- Metal skin of an RJ45 jack: earths the plug's screen and ties the jack to its board.
- Datum: middle of the jack's face at the board's top; y rearward, z up.
- Housing: 15.4 wide, 15.8 high, y 0.25 to 16, fitted from behind the skin. Its mouth is 12.05 x 6.95 mm centred at z 7.8, with latch slots above, 6.3 mm wide to z 12.8 and 4.06 mm to z 14.7. Recesses beside the mouth are 13.35 mm across in all, 2.4 mm high and 6.9 mm deep.
- Plug: 11.68 mm wide, wants about 1 N a side on its screen.
- Next jack: 16.1 mm away.
- Board: from y 3.2, 1.6 mm thick; 1.7 mm holes at x -7.83, y 4.9; x 7.83, y 7.2; and x ±5.8, y 16.1.
- Tray: bare cut edge above the jack, z 16.8, y 1.5 to 2.7.
- Cord pull: 50 N forwards at z 13.75.
- 480,000 a year, indoors.

The skin has to solder, spring and fit in the 0.7 mm between housings. Brass 0.25 mm thick, nickel plated, does all three and leaves 0.2 mm between jacks. It is made in a progressive die. Lip, face, top and rear flap form one strip, and the flap is folded down once the housing is in.

A 50 N pull tips the jack about the board's front edge: 50 x 13.75 / 12.9 = 53 N on the two rear pins. Each is 1.4 mm wide and sees 76 MPa. Two side pins hold the front down as a plug is pushed in.

The fingers are 2 mm wide and stand about 11.3 mm apart. A plug spreads each by 0.2 mm, and at 5.5 N/mm that gives about 1 N. Their roots lie outside the cavity's walls, so a plug pulled sideways meets the housing before it flattens them.

Two tabs on top reach for the tray's edge. They overlap it by only about 0.04 mm, so the soldered pins remain the sure earth path.

The part in FreeCAD (millimetres):

```python
"""Jack shield. Lip, face, top and rear flap in one strip; two sides; four solder pins; two fingers in the mouth; two tabs on top."""

import math

import FreeCAD as App
import Part
from FreeCAD import Vector

FACE_T = 1.5
WINDOW_H = 17.2
WINDOW_Z = 21
WINDOW_PLAY = 0.3
BOARD_T = 1.6
STANDOFF_H = 10
BOARD_Z = FACE_T + STANDOFF_H
BOARD_TOP = BOARD_Z + BOARD_T
TAIL_L = 3
JACK_W, JACK_H = 15.4, 15.8
JACK_D = 16
PLUG_H = 6.8
PLUG_FLOOR = 4.4
LATCH_W = 6.3
LATCH_Z = 12.8
LEVER_W = 4.06
PLUG_Z = PLUG_FLOOR + PLUG_H / 2
SHIELD_T, MOUTH_W, MOUTH_H, MOUTH_MARGIN = 0.25, 12.8, 7.4, 0.35
FINGER_W, FINGER_X, FINGER_Y = 2, 5.75, 5.4
FINGER_ROOT, FINGER_SLIT = 6.3, 0.3  # a finger's root lies behind the cavity's side wall, which so takes a sideways push on the plug
FINGER_SPAN = 2 * (FINGER_ROOT + 1.5 * SHIELD_T)  # across the reliefs of both fingers' bends
SHIELD_LIP, SHIELD_NOTCH, SHIELD_RIM, FLAP_Z, SHIELD_PIN_W = 2.5, 2, 0.5, 0.5, 1.4
SHIELD_PINS = [(side * (JACK_W + SHIELD_T) / 2, y) for side, y in ((-1, 4.9), (1, 7.2))]  # hold the jack's front down as a plug is pushed home
FLAP_PINS = [(x, JACK_D + SHIELD_T / 2) for x in (-5.8, 5.8)]  # hold the jack's rear down against a pull on the cord
BOND_W, BOND_XS, BOND_ROOT, BOND_CREST, BOND_TIP, BOND_FRONT, BOND_SLIT = 3, (-4.8, 4.8), 10, 2.5, 1.5, 1, 0.3  # tabs that press on the tray's bare window edge
SKIN = SHIELD_T / 2
SHIELD_LINE = [(SHIELD_LIP, -SKIN), (SKIN, -SKIN), (SKIN, JACK_H + SKIN), (JACK_D + SKIN, JACK_H + SKIN), (JACK_D + SKIN, FLAP_Z)]
SIDE_LINE = [(-JACK_W / 2 - SKIN, JACK_D), (-JACK_W / 2 - SKIN, SKIN), (JACK_W / 2 + SKIN, SKIN), (JACK_W / 2 + SKIN, JACK_D)]
FINGER_LINE = [(FINGER_SPAN / 2 + SHIELD_T, SKIN), (FINGER_ROOT, SKIN), (FINGER_X, FINGER_Y), (FINGER_X + SKIN, FINGER_Y + 0.6)]
BOND_Z = WINDOW_Z + WINDOW_H / 2 + WINDOW_PLAY - BOARD_TOP - SKIN + 0.05
BOND_LINE = [(BOND_TIP, JACK_H + SKIN + 0.1), (BOND_CREST, BOND_Z), (BOND_ROOT, JACK_H + SKIN), (BOND_ROOT + BOND_SLIT, JACK_H + SKIN)]

FLAT = App.Rotation()
UPRIGHT = App.Rotation(Vector(1, 1, 1), 120)  # x to y, y to z, z to x


def bent(origin, rotation, line, t, radius):
    """Section of a sheet t thick along its mid-line, with one inside radius at the bends."""
    points = [Vector(x, y, 0) for x, y in line]
    runs = [(b - a).normalize() for a, b in zip(points, points[1:])]
    normals = [Vector(-run.y, run.x, 0) for run in runs]
    mid_radius = radius + t / 2

    def bends(d):
        """Start, middle and end of each bend's arc, at distance d to the left of the mid-line."""
        arcs = []
        for i, corner in enumerate(points[1:-1]):
            u, v = runs[i], runs[i + 1]
            turn = math.copysign(1, u.cross(v).z)
            setback = mid_radius * math.tan(u.getAngle(v) / 2)
            start, end = corner - u * setback, corner + v * setback
            center = start + normals[i] * (turn * mid_radius)
            middle = center + (corner - center).normalize() * (mid_radius - turn * d)
            arcs.append((start + normals[i] * d, middle, end + normals[i + 1] * d))
        return arcs

    head, tail = normals[0] * (t / 2), normals[-1] * (t / 2)
    edges = []
    last = points[0] + head
    for start, middle, end in bends(t / 2):
        edges += [Part.LineSegment(last, start), Part.Arc(start, middle, end)]
        last = end
    edges.append(Part.LineSegment(last, points[-1] + tail))
    edges.append(Part.LineSegment(points[-1] + tail, points[-1] - tail))
    last = points[-1] - tail
    for start, middle, end in reversed(bends(-t / 2)):
        edges += [Part.LineSegment(last, end), Part.Arc(end, middle, start)]
        last = start
    edges.append(Part.LineSegment(last, points[0] - head))
    edges.append(Part.LineSegment(points[0] - head, points[0] + head))

    section = Part.Face(Part.Wire([edge.toShape() for edge in edges]))
    section.Placement = App.Placement(origin, rotation)
    return section


def block(w, d, h, x, y, z):
    """Box centred on x and y, with its bottom at z."""
    return Part.makeBox(w, d, h, Vector(x - w / 2, y - d / 2, z))


strip_w = JACK_W - 2 * SHIELD_T
strip = bent(Vector(-strip_w / 2, 0, 0), UPRIGHT, SHIELD_LINE, SHIELD_T, SHIELD_T).extrude(Vector(strip_w, 0, 0))
sides = bent(Vector(0, 0, SHIELD_RIM), FLAT, SIDE_LINE, SHIELD_T, SHIELD_T).extrude(Vector(0, 0, JACK_H - 2 * SHIELD_RIM))

shield_pins = [block(SHIELD_T, SHIELD_PIN_W, TAIL_L + SHIELD_RIM, x, y, -TAIL_L) for x, y in SHIELD_PINS]
flap_pins = [block(SHIELD_PIN_W, SHIELD_T, TAIL_L + FLAP_Z, x, y, -TAIL_L) for x, y in FLAP_PINS]

latch_h = LATCH_Z + MOUTH_MARGIN - PLUG_Z
relief_h = FINGER_W + 2 * FINGER_SLIT
mouth_y = SHIELD_NOTCH / 2
mouth = block(MOUTH_W, SHIELD_NOTCH, MOUTH_H, 0, mouth_y, PLUG_Z - MOUTH_H / 2).multiFuse([
    block(FINGER_SPAN, SHIELD_NOTCH, relief_h, 0, mouth_y, PLUG_Z - relief_h / 2),
    block(LATCH_W + 2 * MOUTH_MARGIN, SHIELD_NOTCH, latch_h, 0, mouth_y, PLUG_Z),
    block(LEVER_W + 2 * MOUTH_MARGIN, SHIELD_NOTCH, JACK_H, 0, mouth_y, PLUG_Z),
])

finger = bent(Vector(0, 0, PLUG_Z - FINGER_W / 2), FLAT, FINGER_LINE, SHIELD_T, SHIELD_T).extrude(Vector(0, 0, FINGER_W))

bond_slot_l = BOND_ROOT + BOND_SLIT - BOND_FRONT
bond = bent(Vector(-BOND_W / 2, 0, 0), UPRIGHT, BOND_LINE, SHIELD_T, SHIELD_T).extrude(Vector(BOND_W, 0, 0))

shield = strip.multiFuse([sides] + shield_pins + flap_pins).removeSplitter()
shield = shield.cut(mouth)
shield = shield.multiFuse([finger, finger.mirror(Vector(0, 0, 0), Vector(1, 0, 0))])
for x in BOND_XS:
    shield = shield.cut(block(BOND_W + 2 * BOND_SLIT, bond_slot_l, SHIELD_T, x, BOND_FRONT + bond_slot_l / 2, JACK_H))
    shield = shield.fuse(bond.translated(Vector(x, 0, 0)))

result = shield.removeSplitter()
Part.show(result)
```
